The foot of a small six-axis arm stands on a plate with four M8 screws on a 160 mm square and two 6 mm dowels at (80, ±58) from the waist axis, x forward. At 170 mm height it holds the waist reducer (90 mm spigot, 115 mm flange, twelve M4 on a 102 mm circle). Round the reducer, between radii 58 and 77 mm, a stop shoe and two rubber buffers, 12 mm high, slide on a floor at 166.8 mm and push against their ends with 2.9 kN; the arm turns above 185 mm, but a stop dog under it sweeps down to 179.5 mm between radii 66 and 74 mm. A steel ring on the reducer's flange, out to radius 65 mm, keeps the buffers down from 179 mm. A 60 mm square servo hangs 119.6 mm behind the axis from a plate seated at 119.5 mm, on M4 screws at ±8 mm along x and ±38 mm across. Its 9 mm belt runs forward to the reducer at 129 to 138 mm height. Cables enter through a 132 × 92 mm panel at the rear and coil below the reducer, in a room 130 mm wide. The arm tips the foot with up to 600 N m, and 40 are needed a year.

A round barrel for the reducer and a box behind it for the motor and connectors want to be one hollow piece. Milled from solid it would start as a 25 kg block, so at 40 a year I sand cast it in A356, with a core for the inside, then mill the seats and paint it.

The barrel is 170 mm across with 8 mm walls, which leaves 154 mm inside for the cable coil. The foot is 192 mm square, with 18 mm pads under the M8 heads. At 600 N m, two bolts pull over about 176 mm, 1.7 kN each.

The bottom is open, so the core is well held and the wiring can be laid from below. The track for the stop is milled into the top, and solid abutments left in the casting close its ends and take the 2.9 kN. Their tops lie at 178.3 mm, only 0.7 mm under the steel ring and 1.2 mm under the dog, and a sand casting can be out by that much. So the core leaves 2.5 mm more on them, which is milled off to 178.3 mm along with the track. The top stops at 184 mm, 1 mm under the turning part. The box ends at 129 mm, so the belt above the motor stays within reach.

CAD program (build123d, mm):

```python
"""Base."""

import math
from collections import namedtuple
from build123d import *

def polar(radius, angle, centre=(0, 0)):
    return centre[0] + radius * math.cos(math.radians(angle)), centre[1] + radius * math.sin(math.radians(angle))


def bolt_circle(diameter, number, start=0, centre=(0, 0)):
    return [polar(diameter / 2, start + 360 * k / number, centre) for k in range(number)]


def grid(xs, ys):
    return [(x, y) for x in xs for y in ys]


def pair(half, middle=0):
    return middle - half, middle + half


def moved(points, to=(0, 0), turn=0):
    return [polar(y, turn + 90, polar(x, turn, to)) for x, y in points]


ORIGIN = (0, 0)
SIDES = (1, -1)
PITCH = {3: 0.5, 4: 0.7, 5: 0.8, 6: 1, 8: 1.25}
CLEAR = {3: 3.4, 4: 4.5, 5: 5.5, 6: 6.6, 8: 9}
LEAD_IN = 0.5
DRAFT, STOCK, RUN_OUT = 1, 2.5, 8  # degrees; machining stock; how far a cored room runs past a machined face
MotorFace = namedtuple("MotorFace", "size pilot circle screw flange shaft shaft_length plate ear_along ear_across plug socket")
FACE_60 = MotorFace(60, 50, 70, 4, 6, 14, 25, 5, 8, 38, "Mini-Fit 2x3", (14.4, 10.2))
Hollow = namedtuple("Hollow", "flange thick circle screw body depth face length bore shaft output out_holes out_screw dowel dowel_at input in_circle")
J1_UNIT = Hollow(115, 9, 102, 4, 90, 27.5, 21, 55.5, 29, 35, 76, bolt_circle(57, 12), 4, 4, polar(28.5, 15), 42, 35.5)
HOLLOW_SCREWS = 12
ZERO_PIN = 3
ZERO_HOLES = {"J1": (80.5, 0), "J2": polar(46, 255), "J3": polar(46, 260), "J4": (-48.5, 0), "J5": polar(34.5, 20), "J6": (27.5, 0)}
TRACK_RADII, TRACK_FLOOR, BUFFER_HIGH = (58, 77), 166.8, 12
SHOE_ARC = 16
BUFFER_ARC = 80
ABUTMENT_ARC = 16
ABUTMENT_TOP = TRACK_FLOOR + BUFFER_HIGH - 0.5  # milled, as it lies close under the keeper ring and the dog
Belt = namedtuple("Belt", "teeth motor driven width centres")
BELTS = {"J1": Belt(130, 40, 60, 9, 119.6), "J2": Belt(120, 40, 40, 9, 120), "J3": Belt(137, 40, 40, 9, 145.5),
         "J4": Belt(66, 24, 40, 6, 50.4), "J5": Belt(124, 24, 24, 6, 150), "J6": Belt(94, 24, 24, 6, 105)}
SLIDING = 0.02
FOOT, FOOT_THICK, FOOT_PAD, FOOT_CORNER = 192, 16, 18, 13
FOOT_BOLTS, FOOT_DOWELS = grid(pair(80), pair(80)), grid([80], pair(58))
BARREL, BARREL_TOP, BASE_WALL = 170, 184, 8
BOX_REAR = -170
BOX_HALF = 71
BOX_SEAM = 129
FLAT_REAR, EAR_FRONT, EAR_TOP, EAR_SCREWS = -31, 47, 181, [(-37, 172), (38, 171)]
EAR_HOLE = (0, 167)
J1_SEAT, J1_MOTOR_SEAT, J1_MOTOR, LEDGE = 170, 119.5, (-BELTS["J1"].centres, 0), 11
BOTTOM_SEAT = 4
BRIDGE_X, BRIDGE_HALF, BRIDGE_SEAT = -40, 71, 9.5  # the loom is tied to a bar across the open bottom
BOTTOM_SCREWS = grid([58.5], pair(58.5)) + grid([-28], pair(78)) + grid([-140], pair(56))
BOX_SCREWS = grid([-165.5], pair(24)) + grid([-79], pair(54))
PANEL_SCREWS = grid((-52, 0, 52), (22, 100))
PANEL_WINDOW = (-62, 62, 34, 95, 9)  # the wired connector plate passes through it, and a new J1 belt over the plate
EARTH_STUD = (-125, 53)
BOARD_AT = (-123, -48)
BOARD_HOLES = grid(pair(29), [0])
PACK_AT = (-123, 48)
AXES = {"x": Vector(1, 0, 0), "y": Vector(0, 1, 0), "z": Vector(0, 0, 1)}


def level(axis, at):
    return {"x": Plane.YZ.offset(at), "y": Plane.XZ.offset(-at), "z": Plane.XY.offset(at)}[axis]


def on(axis, at, point=ORIGIN, way=1, turn=0):
    """A frame on a face: its Z along the axis (or against it), its X turned in the face."""
    plane = level(axis, at)
    origin = plane.from_local_coords(point)
    return Location(Plane(origin, x_dir=plane.from_local_coords(polar(1, turn, point)) - origin, z_dir=AXES[axis] * way))


def rect(x0, x1, y0, y1, radius=0):
    return outline([(x0, y0), (x1, y0), (x1, y1), (x0, y1)], radius)


def centred(width, height, radius=0, at=ORIGIN):
    return rect(*pair(width / 2, at[0]), *pair(height / 2, at[1]), radius)


def outline(points, radius=0):
    """A polygon with rounded corners; a third number on a point is that corner's own radius."""
    if sum(a[0] * b[1] - b[0] * a[1] for a, b in zip(points, points[1:] + points[:1])) < 0:
        points = points[::-1]
    with BuildSketch() as sketch:
        Polygon(*[p[:2] for p in points], align=None)
        for x, y, *own in points:
            if r := own[0] if own else radius:
                fillet(sketch.vertices().sort_by_distance((x, y, 0))[0], r)
    return sketch.sketch


def symmetric(half, radius=0):
    return outline(half + [(-p[0], *p[1:]) for p in half[::-1]], radius)


def discs(diameter, points=(ORIGIN,)):
    with BuildSketch() as sketch:
        with Locations(*points):
            Circle(diameter / 2)
    return sketch.sketch


def slots(length, width, points, turn=0):
    with BuildSketch() as sketch:
        with Locations(*points):
            SlotOverall(length, width, rotation=turn)
    return sketch.sketch


def sector(inner, outer, start, end, radius=0):
    """A piece of a ring between two angles."""
    with BuildSketch() as sketch:
        with BuildLine():
            near, far = (CenterArc(ORIGIN, r, start, end - start) for r in (inner, outer))
            Line(near @ 0, far @ 0)
            Line(near @ 1, far @ 1)
        make_face()
        if radius:
            fillet(sketch.vertices(), radius)
    return sketch.sketch


def pad(sketch, axis, start, end, mode=Mode.ADD, taper=0):
    extrude(level(axis, start) * sketch, amount=abs(end - start), dir=AXES[axis] * math.copysign(1, end - start), taper=taper, mode=mode)


def pocket(sketch, axis, start, end):
    pad(sketch, axis, start, end, Mode.SUBTRACT)


def holes(diameter, points, axis, start, end):
    pocket(discs(diameter, points), axis, start, end)


def tapped(size, points, axis, face, reach):
    """Blind threads for screws that enter by reach (its sign is the way in), drilled four pitches deeper."""
    holes(size, points, axis, face, face + reach + math.copysign(4 * PITCH[size], reach))


def turned(profile, frame=Location(), mode=Mode.ADD):
    """A body of revolution about the frame's Z, from (diameter, z) corners."""
    revolve(frame * Location(Plane.XZ) * outline([(d / 2, z) for d, z in profile]), Axis.Z.located(frame), mode=mode)


def seat_bore(diameter, point, axis, mouth, end):
    """A bore with its lead-in chamfer."""
    depth = abs(end - mouth)
    turned([(0, 0), (diameter + 2 * LEAD_IN, 0), (diameter, LEAD_IN), (diameter, depth), (0, depth)], on(axis, mouth, point, math.copysign(1, end - mouth)), Mode.SUBTRACT)


def parted(sketch, axis, up, down=None):
    """A solid that tapers both ways from the mould's parting, which lies at 0 across the axis."""
    behind, before = (down or up, up)[::round(level(axis, 0).z_dir.dot(AXES[axis]))]
    with BuildPart() as solid:
        extrude(sketch, amount=behind, taper=DRAFT)
        mirror(about=Plane.XY, mode=Mode.REPLACE)
        extrude(sketch, amount=before, taper=DRAFT)
    return level(axis, 0) * solid.part


def waist_track(beyond=0):
    return sector(*TRACK_RADII, *pair(SHOE_ARC + BUFFER_ARC + beyond, 180), 3.5)


def zero_hole(axis, across, start, end, centre=ORIGIN, turn=0):
    holes(ZERO_PIN + SLIDING, moved([ZERO_HOLES[axis]], centre, turn), across, start, end)


def ears(face):
    return grid(pair(face.ear_along), pair(face.ear_across))


def bottom_outline(grow=0):
    with BuildSketch() as sketch:
        Circle(88 + grow)
        add(rect(-163 - grow, 0, -62 - grow, 62 + grow, 8 + grow))
    return sketch.sketch


def base_body():
    half, radius = FOOT / 2, BARREL / 2
    with BuildPart() as body:
        pad(symmetric([(half, -half, FOOT_CORNER), (half + 1.7, 0), (half, half, FOOT_CORNER)]), "z", 0, FOOT_PAD + 3)
        with BuildPart(mode=Mode.INTERSECT):
            pad(outline([(-half, 0), (half, 0), (half, FOOT_THICK - 0.5), (0, FOOT_THICK + 1.2), (-half, FOOT_THICK - 0.5)]), "x", *pair(half + 2))
            for x, y in grid(SIDES, SIDES):  # a pad at each corner
                pad(rect(x * (half - 32), x * (half + 4), 4, FOOT_PAD + 2), "y", y * (half - 32), y * half, taper=DRAFT)
        add(parted(rect(-20, 20, -5, 10.5), "y", half + 2.5))  # datum lugs
        turned([(0, 0), (BARREL + 8, 0), (BARREL + 8, FOOT_THICK + 2), (BARREL, FOOT_THICK + 7), (BARREL, BARREL_TOP), (0, BARREL_TOP)])
        add(parted(rect(FLAT_REAR - 1.5, 0, 8, EAR_TOP - 5), "y", radius - 0.2))
        add(parted(outline([(FLAT_REAR - 2, 148), (EAR_FRONT + 1.5, 159), (EAR_FRONT + 1.5, EAR_TOP + 1.5), (FLAT_REAR - 2, EAR_TOP + 1.5)]), "y", radius + 2))  # ears
        add(parted(discs(18, EAR_SCREWS[:1]), "y", radius + 3))
        pad(rect(BOX_REAR, -20, 0, BOX_SEAM), "y", *pair(BOX_HALF))
        for x, y in FOOT_BOLTS[:2]:  # niches beside the rear bolts
            turned([(0, FOOT_PAD + 2.2), (23, FOOT_PAD + 2.2), (21, 34), (16, 42), (0, 42)], Pos(x, y), Mode.SUBTRACT)
        pocket(centred(400, 400), "z", 0, -10)
    return body.part


def base_room():
    room, inside, ledge = BARREL - 2 * BASE_WALL, BOX_HALF - BASE_WALL, J1_MOTOR_SEAT - LEDGE
    neck, rear = J1_UNIT.body - 2 * STOCK, BOX_REAR + BASE_WALL
    with BuildPart() as core:
        turned([(0, -RUN_OUT), (room, -RUN_OUT), (room, J1_SEAT - 16), (room - 8, J1_SEAT - 12), (neck, J1_SEAT - 12), (neck, J1_SEAT + STOCK), (room - 2, J1_SEAT + STOCK),
                (room - 2, BARREL_TOP + RUN_OUT), (0, BARREL_TOP + RUN_OUT)])
        pad(rect(rear, -30, -inside, inside, 6), "z", 14, ledge)
        pad(rect(rear + 6, -30, -48, 48, 6), "z", -RUN_OUT, 14)
        pad(rect(rear, -30, -33, 33, 4), "z", ledge, BOX_SEAM + 14)  # between the motor's ledges, and the belt's way
        pad(rect(rear, -86, -inside, inside, 10), "z", J1_MOTOR_SEAT + STOCK, BOX_SEAM + 14)
        for side in SIDES:  # abutments of the J1 buffers
            middle = 180 + side * (SHOE_ARC + BUFFER_ARC + ABUTMENT_ARC / 2)
            pocket(sector(TRACK_RADII[0] - 2, room / 2, *pair(ABUTMENT_ARC / 2 + 3, middle)), "z", J1_SEAT, ABUTMENT_TOP + STOCK)
    return core.part


def j1_seat():
    return discs(J1_UNIT.flange + 3)


def bridge_notch():
    return slots(2 * BRIDGE_HALF + 11, 11, [(BRIDGE_X, 0)], 90)


def motor_bay():
    return rect(BOX_REAR + BASE_WALL + 1, -87, *pair(BOX_HALF - BASE_WALL - 1), 9)


unit, ear = J1_UNIT, BARREL / 2 + 1
with BuildPart() as base:
    add(base_body())
    add(base_room(), mode=Mode.SUBTRACT)
    pocket(j1_seat(), "z", J1_SEAT, BARREL_TOP)
    seat_bore(unit.body + 0.02, ORIGIN, "z", J1_SEAT, J1_SEAT - 12)
    holes(unit.screw, bolt_circle(unit.circle, HOLLOW_SCREWS), "z", J1_SEAT, J1_SEAT - 12)
    pocket(waist_track(), "z", TRACK_FLOOR, BARREL_TOP)
    pocket(waist_track(ABUTMENT_ARC + 8), "z", ABUTMENT_TOP, BARREL_TOP)  # the cutter runs out past the abutments
    zero_hole("J1", "z", BARREL_TOP, BARREL_TOP - 7)
    pocket(motor_bay(), "z", J1_MOTOR_SEAT, BOX_SEAM)
    holes(4, moved(ears(FACE_60), J1_MOTOR) + [EARTH_STUD], "z", J1_MOTOR_SEAT, J1_MOTOR_SEAT - LEDGE)
    holes(3, moved(BOARD_HOLES, BOARD_AT) + moved(BOARD_HOLES, PACK_AT), "z", J1_MOTOR_SEAT, J1_MOTOR_SEAT - LEDGE)
    tapped(3, BOX_SCREWS, "z", BOX_SEAM, -6)
    holes(16, FOOT_BOLTS, "z", FOOT_PAD, FOOT_PAD + 2)
    holes(CLEAR[8], FOOT_BOLTS, "z", 0, FOOT_PAD)
    holes(6.02, FOOT_DOWELS, "z", 0, FOOT_PAD)
    pocket(bottom_outline(0.5), "z", 0, BOTTOM_SEAT)
    tapped(3, BOTTOM_SCREWS, "z", BOTTOM_SEAT, 4.5)
    pocket(bridge_notch(), "z", BOTTOM_SEAT, BRIDGE_SEAT)
    tapped(4, grid([BRIDGE_X], pair(BRIDGE_HALF)), "z", BRIDGE_SEAT, 7)
    for side in SIDES:
        holes(11, EAR_SCREWS, "y", side * ear, side * (ear + 2))
        tapped(5, EAR_SCREWS, "y", side * ear, -side * 8)
        tapped(4, [EAR_HOLE], "y", side * (ear + 1), -side * 5)
    pocket(rect(*PANEL_WINDOW), "x", BOX_REAR, BOX_REAR + BASE_WALL + 3)
    holes(4, PANEL_SCREWS, "x", BOX_REAR, BOX_REAR + BASE_WALL)

result = base.part
```
